The upper side skin of a carried robot; it is also where the hands lift. Datum: middle of its outer face at floor level, z up, y inward.
- Lower edge at z = 146, above a light band. A diffuser behind that band reaches z = 144, with its rear face at y = 17.
- Profile shared with the neighbouring skins: upright to z = 209, then leaning in 30° to z = 243.5. They meet it 158 mm either side of centre, at 45° corners.
- The top plate's edge is at y = 21.8, z 236 to 244.
- Two 16 mm sensor cans at x ±13, z = 172, come flush with the outer face.
- Magnet cups of 22 mm are bonded inside at x ±86, z = 172.
- The lower skin, welded on, offers tabs 11 x 1.5 mm at x ±144.5, z = 157.75, ending flush outside.
- One hand lifts with 85 N under the lower edge.
- 200 a year, painted to match.

The lifting edge decides the shape. Bare sheet would cut into the fingers, so the bottom turns in 17 mm over the full depth of the light band, which leaves 14 mm of flat. With 85 N at its inner edge, 16 mm from the wall, spread over four fingers: 85 x 16 / (80 x 1.5² / 6) = 45 MPa. Aluminium 5052-H32, 1.5 mm thick, takes that and bends well.

Laser cutting and two bends make the whole panel: the return, and the 30° bevel that ends just outside the top plate. The ends are mitred to leave a 0.5 mm seam at each corner, between the inner edges of the sheets. The laser cuts square, so on the upright faces the seam opens to 1.6 mm at the outside.

The sensor holes are 17 mm, half a millimetre clear all round. Slots of 11.4 x 1.9 mm take the lower skin's tabs and set both panels for welding without a fixture. Powder coating comes after the weld.

The model, in build123d:

```python
"""Side upper panel."""

import math
from build123d import *

RIGHT, LEFT = SIDES = (-1, 1)
TAN_MITRE = math.tan(math.radians(22.5))
LENGTH = 420
CORNER = 52
SIDE_HALF = LENGTH / 2 - CORNER
SKIN = SKIN_R = 1.5  # fairing sheet and its inside bend radius
SEAM = 0.25  # half the gap of a mitre
RIM_Z = 243.5
BEVEL_Z = 209
BEVEL_ANGLE = 30
BAND_TOP = 146
EAR_Z = 157
GRIP = 17  # an upper side panel turns in over the whole depth of the light band
TAB, TAB_PLAY = (139, 150), 0.2
SONAR_Z = 172
CAN_PITCH = 26
CAN_HOLE = 17
RISING, FALLING = Plane((0, 0, 0), x_dir=(-1, 0, 0), z_dir=(0, 1, 0)), Plane((0, 0, 0), x_dir=(1, 0, 0), z_dir=(0, 1, 0))


def setback(angle, t=SKIN, r=SKIN_R):
    return (r + t * (angle > 0)) * math.tan(math.radians(abs(angle)) / 2)


def wall(plane, outline, t=SKIN):
    """A flat wall."""
    with BuildSketch(plane) as sketch:
        Polygon(*outline, align=None)
    extrude(sketch.sketch, amount=t, dir=plane.z_dir)


def box_outline(x0, x1, y0, y1):
    return [(x0, y0), (x1, y0), (x1, y1), (x0, y1)]


def fold(plane, at, span, angle, t=SKIN, r=SKIN_R):
    """A bend along x at the mould line y = at, toward +z if positive. Gives the plane of the flange."""
    start = at - setback(angle, t, r)
    with BuildSketch(Plane(plane.location * Pos(0, start) * Rot(X=90))) as section:
        Polygon(*box_outline(*sorted(span), 0, t), align=None)
    centre = plane.from_local_coords((0, start, r + t if angle > 0 else -r))
    revolve(section.sketch, Axis(centre, plane.x_dir * math.copysign(1, angle)), abs(angle))
    return Plane(plane.location * Pos(0, at) * Rot(X=angle))


def flanges(plane, at, legs, t=SKIN, r=SKIN_R, within=(-math.inf, math.inf)):
    """A run of flanges, each (angle, length, span at its root, span at its tip); the bends stay within a span. Gives their planes."""
    planes = []
    for (angle, length, root, tip), following in zip(legs, [leg[0] for leg in legs[1:]] + [0]):
        plane = fold(plane, at, (max(root[0], within[0]), min(root[1], within[1])), angle, t, r)
        near, far = setback(angle, t, r), length - setback(following, t, r)
        wall(plane, [(root[0], near), (root[1], near), (tip[1], far), (tip[0], far)], t)
        planes.append(plane)
        at = length
    return planes


def pierce(plane, d, points, t=SKIN):
    """Round holes through a wall."""
    with BuildSketch(plane) as sketch:
        with Locations(*points):
            Circle(d / 2)
    extrude(sketch.sketch, amount=t, dir=plane.z_dir, mode=Mode.SUBTRACT)


def mitre(half, depth):
    """Half the length of a face, that deep inside the shell."""
    return half - depth * TAN_MITRE - SEAM


def mitred(half, legs):
    """Spans for flanges (angle, length) that meet their neighbours at both ends of a face."""
    out, depth, heading = [], 0, 0
    for (angle, length), following in zip(legs, [leg[0] for leg in legs[1:]] + [0]):
        heading += math.radians(angle)
        root, tip = (mitre(half, depth + y * math.sin(heading) + SKIN * max(math.cos(heading), 0)) for y in (setback(angle), length - setback(following)))
        out.append((angle, length, (-root, root), (-tip, tip)))
        depth += length * math.sin(heading)
    return out


def upper_face(place, half, x0, x1, roof):
    """Sensor wall and bevel of one face, and its return over the light band. Gives the return's plane."""
    plane = Plane(place * RISING.location)
    wall(plane, box_outline(-x1, -x0, BAND_TOP + setback(90), BEVEL_Z - setback(BEVEL_ANGLE)))
    flanges(plane, BEVEL_Z, mitred(half, [(BEVEL_ANGLE, (RIM_Z - BEVEL_Z) / math.cos(math.radians(BEVEL_ANGLE)))]), within=(-x1, -x0))
    pierce(plane, CAN_HOLE, [(side * CAN_PITCH / 2, SONAR_Z) for side in SIDES])
    return flanges(Plane(place * FALLING.location), -BAND_TOP, mitred(half, [(90, roof)]))[0]


with BuildPart() as panel:
    upper_face(Location(), SIDE_HALF, -mitre(SIDE_HALF, SKIN), mitre(SIDE_HALF, SKIN), GRIP)
    with BuildSketch(RISING):  # slots for the lower panel's tabs
        with Locations(*[(side * sum(TAB) / 2, EAR_Z + SKIN / 2) for side in SIDES]):
            Rectangle(TAB[1] - TAB[0] + 2 * TAB_PLAY, SKIN + 2 * TAB_PLAY)
    extrude(amount=SKIN, mode=Mode.SUBTRACT)

result = panel.part
```
